Robot users bolt their grippers to this piece, and change them often. It also closes the end of the arm.

Datum: end face of the housing behind it, z outward.
- Housing: Ø111 outside, Ø86 bore, an O-ring 86 × 1.5 in its own groove at the bore's edge. Six M4 threads on Ø98 from 0°, for class 12.9 screws, and a Ø4 pin at 270°.
- Tool face at z = 10 to ISO 9409-1-50-4-M6: Ø63 pilot, Ø31.5 recess, four M6 on Ø50 from 45°, Ø6 dowel hole at 0°.
- Plugs and wires inside the housing need room up to z = 1, in 20 mm wide lanes from the centre to (−31, 0) and (0, −31).
- Torque 200 N m, and 25 kg centred 223 mm beyond the tool face, any attitude.
- IP67 with no tool fitted.
- 1,000 a year.

Two demands pull against each other: deep threads for the tool, and no path for water through the piece. Every hole inside the O-ring is therefore blind. The M6 threads are 8 mm deep and drilled to 11, which leaves 3 mm of the 14 mm total. With so short a thread and frequent tool changes I choose C45 steel over aluminium.

It is turned from bar: a 4 mm spigot that centres in the housing, a 6 mm plate of Ø111, and the Ø63 pilot standing 4 mm above it. The recess is 6 mm deep. Two wire ways, 20 mm wide and 5 mm deep, are milled into the back between the threads and leave a 3 mm floor under the recess.

The M4 screw holes and the pin hole go right through, but outside the seal. Six screws hold 6 × 6.2 kN × 0.15 × 49 mm = 273 N m by friction. The finish is blackened.

CAD program (CadQuery, mm):

```python
"""Tool flange. z = 0 is the seat of the arm's last joint, J6, 60 mm behind the housing's end face; z runs outward."""

import math
import cadquery as cq

FLANGE_L = 180
J6_SEAT = 110
PITCH = {6: 1}
TAP_DRILL = {6: 5}
CLEAR = {4: 4.5}
HEAD = {4: 7}
PLAY = 0.04  # comes off a pilot, or off a shaft that is bonded
LEAD_IN = 0.5

# levels from the J6 seat
FLANGE_OD, FLANGE_ROOM, FLANGE_END, FLANGE_PILOT = 111, 86, 60, 4
FLANGE_PCD, FLANGE_M, FLANGE_SCREWS, FLANGE_SINK = 98, 4, 6, 3
FLANGE_DOWEL, FLANGE_DOWEL_AT = 4, (0, -FLANGE_PCD / 2)  # clocks the tool flange

# ISO 9409-1-50-4-M6; its holes are blind, for the flange unit is sealed
TOOL_PLATE_T, TOOL_PILOT, TOOL_RECESS, TOOL_RECESS_H = 6, 63, 31.5, 6
TOOL_PCD, TOOL_M, TOOL_DOWEL, TOOL_THREAD = 50, 6, 6, 8

WIRE_WAY_W, WIRE_WAY_DEPTH, WIRE_WAY_REACH = 20, 5, 31  # inside the tool flange, over the tool board's plugs
TOOL_Z = FLANGE_L - J6_SEAT


def drilled_depth(m, thread):
    return thread + math.ceil(2.5 * PITCH[m])


face = FLANGE_END + TOOL_PLATE_T
back = FLANGE_END - FLANGE_PILOT

spigot = (
    cq.Workplane("XY", origin=(0, 0, back))
    .circle((FLANGE_ROOM - PLAY) / 2)
    .extrude(FLANGE_PILOT)
    .faces("<Z").edges().chamfer(0.3)
)
pilot = cq.Workplane("XY", origin=(0, 0, face)).circle(TOOL_PILOT / 2).extrude(TOOL_Z - face)
recess = cq.Workplane("XY", origin=(0, 0, TOOL_Z)).circle(TOOL_RECESS / 2).extrude(-TOOL_RECESS_H)

flange = (
    cq.Workplane("XY", origin=(0, 0, FLANGE_END))
    .circle(FLANGE_OD / 2)
    .extrude(TOOL_PLATE_T)
    .faces(">Z").edges().chamfer(2)
    .faces("<Z").edges().chamfer(0.3)
    .union(spigot)
    .union(pilot)
    .cut(recess)
    .faces(">Z").edges().chamfer(LEAD_IN)
)

for x, y, angle in [(-WIRE_WAY_REACH / 2, 0, 0), (0, -WIRE_WAY_REACH / 2, 90)]:
    wire_way = (
        cq.Workplane("XY", origin=(x, y, back))
        .slot2D(WIRE_WAY_REACH + WIRE_WAY_W, WIRE_WAY_W, angle)
        .extrude(WIRE_WAY_DEPTH)
    )
    flange = flange.cut(wire_way)

plate_face = cq.Workplane("XY", origin=(0, 0, face))
flange = (
    flange.copyWorkplane(plate_face)
    .polarArray(FLANGE_PCD / 2, 0, 360, FLANGE_SCREWS)
    .cboreHole(CLEAR[FLANGE_M], HEAD[FLANGE_M] + 0.5, FLANGE_SINK)
    .copyWorkplane(plate_face)
    .pushPoints([FLANGE_DOWEL_AT])
    .hole(FLANGE_DOWEL)
)

# blind threads, with the drilled holes under them, and the tool's dowel hole
tool_face = cq.Workplane("XY", origin=(0, 0, TOOL_Z))
flange = (
    flange.copyWorkplane(tool_face)
    .polarArray(TOOL_PCD / 2, 45, 360, 4)
    .cboreHole(TAP_DRILL[TOOL_M], TOOL_M, TOOL_THREAD, drilled_depth(TOOL_M, TOOL_THREAD))
    .copyWorkplane(tool_face)
    .pushPoints([(TOOL_PCD / 2, 0)])
    .hole(TOOL_DOWEL, TOOL_THREAD)
)

result = flange
```
